- Foot that grips the ground under a portable water cannon; five per unit, 1000 a year.
- Datum: the ground at the point's tip.
- Above: a flat steel leg end, or a 23 mm aluminium boss, with its underside at 18 mm. An M6 screw or stud stands 5.1 to 6.5 mm out of it, on the axis; the leg's plate is rolled 7.5 to 8.9 mm thick.
- Below: a bought carbide point, 8 mm across and 5 high, with a 4.9 mm shank that reaches 3.5 mm further up. It is silver soldered in.
- Load on one spike: up to about 0.7 kN down, and 1.3 kN sideways if it alone grips.
- Mud, salt and wet storage.

This is a short round body between a screw and a carbide point, so it is turned from bar. Stainless 303 cuts freely, resists fresh water and takes silver solder. Salt pits it sooner than 304, so the spikes must be rinsed after salt water.

One 5 mm hole right through does two jobs: it is the tapping size for M6 from above and the seat for the point's shank from below. The thread is 8.5 mm deep, enough for either screw, and ends 1 mm above the shank.

The top is 22 mm across because of the side load. 1.3 kN at the tip, 18 mm down, tries to lever the spike off: 1300 × 18 / 10.5 = 2.2 kN in the screw, or 110 MPa in an M6. A narrower seat would raise that in proportion. Below a 3 mm rim the body cones down to the point's 8 mm, so it follows the point into soft ground.

CAD program (CadQuery, mm):

```python
"""Spike."""

import cadquery as cq

SPIKE_D, SPIKE_H = 22, 18
TIP_D = 8
TIP_H = 5
TIP_SHANK = 5
TAP_D, TAP_DEPTH = 6, 8.5

spike = (
    cq.Workplane("XZ")
    .polyline([
        (0, TIP_H),
        (TIP_D / 2, TIP_H),
        (SPIKE_D / 2, SPIKE_H - 3),
        (SPIKE_D / 2, SPIKE_H),
        (0, SPIKE_H),
    ])
    .close()
    .revolve(360, (0, 0), (0, 1))
    .faces(">Z").edges().chamfer(0.5)
    .faces(">Z").workplane(origin=(0, 0, SPIKE_H))
    .cboreHole(TIP_SHANK, TAP_D, TAP_DEPTH)
)

result = spike
```
